A test socket's lid turns on a pin, carries a latch at its front and holds the spring that presses the device. Datum: hinge axis, lid shut; y negative toward the front, z up; mm.
- Hinge pin 1.2; ears 6.55 apart, rising to z 1.3. A 1.9 coil, 3.3 long, sits mid-pin; its leg pushes the lid open.
- Shut, the lid lands on posts at z 1.3, y −14.2 to −12.3, either side of a 5.3 gap.
- Open 105°, rests take its rear face, 1.4 behind the pin, up to 4.5 out. A finger pushes 10 N at the front edge.
- Pressure spring at y −6.8: coil 2.1, end turn 2.48, free length 3.9, tip at z −0.1.
- Latch 5.0 wide, arm 1.2 thick, front y −15.2; knurled 1.2 pin at y −13.2, z 3.4. It swings 20°. Its heel and spring need a 45° seat 1.4 from the pivot.
- −30 to 150 °C; width limit 11.

The open lid is the hard case: 10 N at 15.2 from the pin, held by rests about 4 out, puts 38 N on the hinge. Two knuckles 1.0 thick deepen to 3.3 at their roots, where 19 × 2.4 / (1.0 × 3.3² / 6) gives 25 MPa. Glass-filled PPS carries that easily and bears the oven.

The lid is moulded, parted at its inner face, so knuckles, cheeks and pad all draw the same way. The two cross bores are drilled afterwards: 1.3 to run on the hinge pin, 1.2 to grip the latch pin.

The cheeks stand down to z 1.3 and land on the posts. The 5.4 notch between them leaves a bar that stops the latch at rest and the sloping seat that stops it at 20°.

A raised pad gives the pressure spring a 2.4 bore, 2.1 deep. A cone at its mouth squeezes the wide end turn in. A shallow channel takes the hinge spring's leg.

The part in CadQuery (millimetres):

```python
"""Lid."""

from math import acos, atan2, cos, hypot, radians, sin, tan
import cadquery as cq

DRAFT = 1
WIDTH = 9.6
ROOT_R = 0.2  # inside corners of the mouldings
MARK_DEPTH = 0.1  # ejector and gate marks
FRONT = -8.4
TOP = 6.6
MARK_X = 3.8  # the gate's mark, from the lid's middle
HINGE_Y, HINGE_Z = 6.8, 5.3  # hinge axis; like FRONT and TOP, measured from the board under the middle of the device's pocket
LID_FRONT = FRONT - HINGE_Y
LID_IN, LID_OUT, LID_EDGE_R = 2.4, 4.7, 0.2
KNUCKLE_R, KNUCKLE_GAP, KNUCKLE_T, KNUCKLE_ROOT_Y, KNUCKLE_ROOT_R = 1.4, 4.4, 1.0, -1.9, 0.5
CHEEK_GAP, CHEEK_L, CHEEK_Z = 5.4, 4.2, TOP - HINGE_Z
PAD_W, PAD_L, PAD_Z = 4.2, 4.8, 1.7
LID_MARK_D, LID_MARK_X, LID_MARK_PITCH = 1.5, 3.5, 6.0
GATE_MARK_D = 1.0
CHANNEL_Y, CHANNEL_DEPTH = -4.1, 0.2  # between the knuckles, for the hinge spring's leg
CUP_D, CUP_MOUTH, CUP_FLOOR, CUP_LEAD = 2.4, 2.65, 3.8, 0.4  # the pressure spring's bore and lead-in
PIVOT_Y, PIVOT_Z = -13.2, 3.4
SEAT, SEAT_ANGLE = 1.4, 45  # from the pivot to the face that stops the latch's heel and bears its spring
BAR_RELIEF = 0.25  # only the stop bar's lower edge meets the latch
ARM_T = 1.2
PIN_D = 1.2
PIN_PLAY = 0.1


def block(width, length, z_from, z_to, y=0):
    """A block that narrows by the draft from z_from to z_to."""
    return (
        cq.Workplane("XY", origin=(0, y, z_from))
        .rect(width, length)
        .extrude(z_to - z_from, taper=DRAFT)
    )


def across(side_view, width, wide_at):
    """A side view (y, z) extruded across the socket, narrowing by the draft downwards from the height wide_at."""
    limits = block(width, -4 * LID_FRONT, wide_at, wide_at - WIDTH)
    return side_view.extrude(width, both=True).intersect(limits)


def seat_y(z):
    """Where the latch's sloping seat is at height z."""
    slope = radians(SEAT_ANGLE)
    return PIVOT_Y + SEAT / sin(slope) + (z - PIVOT_Z) / tan(slope)


def latch_notch():
    """The room between the lid's cheeks: it leaves the stop bar and the sloping seat."""
    bar_y = LID_FRONT + ARM_T
    seat = [(seat_y(z), z) for z in (PIVOT_Z - SEAT, LID_OUT)]
    notch = cq.Workplane("YZ").polyline([
        (LID_FRONT, CHEEK_Z), (bar_y, CHEEK_Z), (bar_y + BAR_RELIEF, PIVOT_Z - SEAT), *seat,
        (LID_FRONT, LID_OUT),
    ]).close()
    return across(notch, CHEEK_GAP, LID_OUT)


def leg_channel():
    return block(KNUCKLE_GAP, -2 * CHANNEL_Y, LID_IN, LID_IN + CHANNEL_DEPTH)


drilled = True

lid = (
    block(WIDTH, KNUCKLE_R - LID_FRONT, LID_IN, LID_OUT, y=(LID_FRONT + KNUCKLE_R) / 2)
    .edges(">Z")
    .fillet(LID_EDGE_R)
)

# cheeks, which land on the base's posts
lid = lid.union(block(WIDTH, CHEEK_L, LID_IN, CHEEK_Z, y=LID_FRONT + CHEEK_L / 2))
root = LID_FRONT + CHEEK_L
lid = lid.cut(
    cq.Workplane("YZ")
    .polyline([(root, LID_IN), (root - LID_IN + CHEEK_Z, CHEEK_Z), (root, CHEEK_Z)])
    .close()
    .extrude(WIDTH / 2, both=True)
)
lid = lid.cut(latch_notch())

# knuckles
tangent = atan2(LID_IN, KNUCKLE_ROOT_Y) + acos(KNUCKLE_R / hypot(KNUCKLE_ROOT_Y, LID_IN))
knuckle = across(
    cq.Workplane("YZ")
    .moveTo(KNUCKLE_R, 0)
    .lineTo(KNUCKLE_R, LID_IN)
    .lineTo(KNUCKLE_ROOT_Y, LID_IN)
    .lineTo(KNUCKLE_R * cos(tangent), KNUCKLE_R * sin(tangent))
    .threePointArc((0, -KNUCKLE_R), (KNUCKLE_R, 0))
    .close(),
    KNUCKLE_T,
    LID_IN,
)
knuckle_x = (KNUCKLE_GAP + KNUCKLE_T) / 2
lid = lid.union(knuckle.translate((-knuckle_x, 0, 0))).union(knuckle.translate((knuckle_x, 0, 0)))
lid = lid.edges(cq.selectors.BoxSelector(
    (-WIDTH / 2, KNUCKLE_ROOT_Y - 0.1, LID_IN - 0.1),
    (WIDTH / 2, KNUCKLE_ROOT_Y + 0.1, LID_IN + 0.1),
)).fillet(KNUCKLE_ROOT_R)

# pad over the pocket; its bore grips the pressure spring's wide end turn
lid = lid.union(block(PAD_W, PAD_L, LID_IN, PAD_Z, y=-HINGE_Y))
lid = lid.edges(cq.selectors.BoxSelector(
    (-PAD_W / 2 - 0.1, -HINGE_Y - PAD_L / 2 - 0.1, LID_IN - 0.1),
    (PAD_W / 2 + 0.1, -HINGE_Y + PAD_L / 2 + 0.1, LID_IN + 0.1),
)).fillet(ROOT_R)
lid = lid.cut(
    cq.Workplane("XZ", origin=(0, -HINGE_Y, 0))
    .polyline([
        (0, PAD_Z), (CUP_MOUTH / 2, PAD_Z), (CUP_D / 2, PAD_Z + CUP_LEAD),
        (CUP_D / 2, CUP_FLOOR), (0, CUP_FLOOR),
    ])
    .close()
    .revolve(360, (0, 0), (0, 1))
)

# the spring leg's channel, ejector marks and the gate's mark
lid = lid.cut(leg_channel())
lid = lid.cut(
    cq.Workplane("XY", origin=(0, -HINGE_Y, LID_IN))
    .rarray(2 * LID_MARK_X, LID_MARK_PITCH, 2, 2)
    .circle(LID_MARK_D / 2)
    .extrude(MARK_DEPTH, both=True)
)
lid = lid.union(
    cq.Workplane("XZ", origin=(MARK_X, LID_FRONT, LID_IN))
    .circle(GATE_MARK_D / 2)
    .extrude(MARK_DEPTH, both=True)
)

# drilled: running bore for the hinge pin, seat for the latch pin
if drilled:
    lid = lid.cut(
        cq.Workplane("YZ").circle((PIN_D + PIN_PLAY) / 2).extrude(WIDTH / 2, both=True)
    )
    lid = lid.cut(
        cq.Workplane("YZ", origin=(0, PIVOT_Y, PIVOT_Z)).circle(PIN_D / 2).extrude(WIDTH / 2, both=True)
    )

result = lid
```
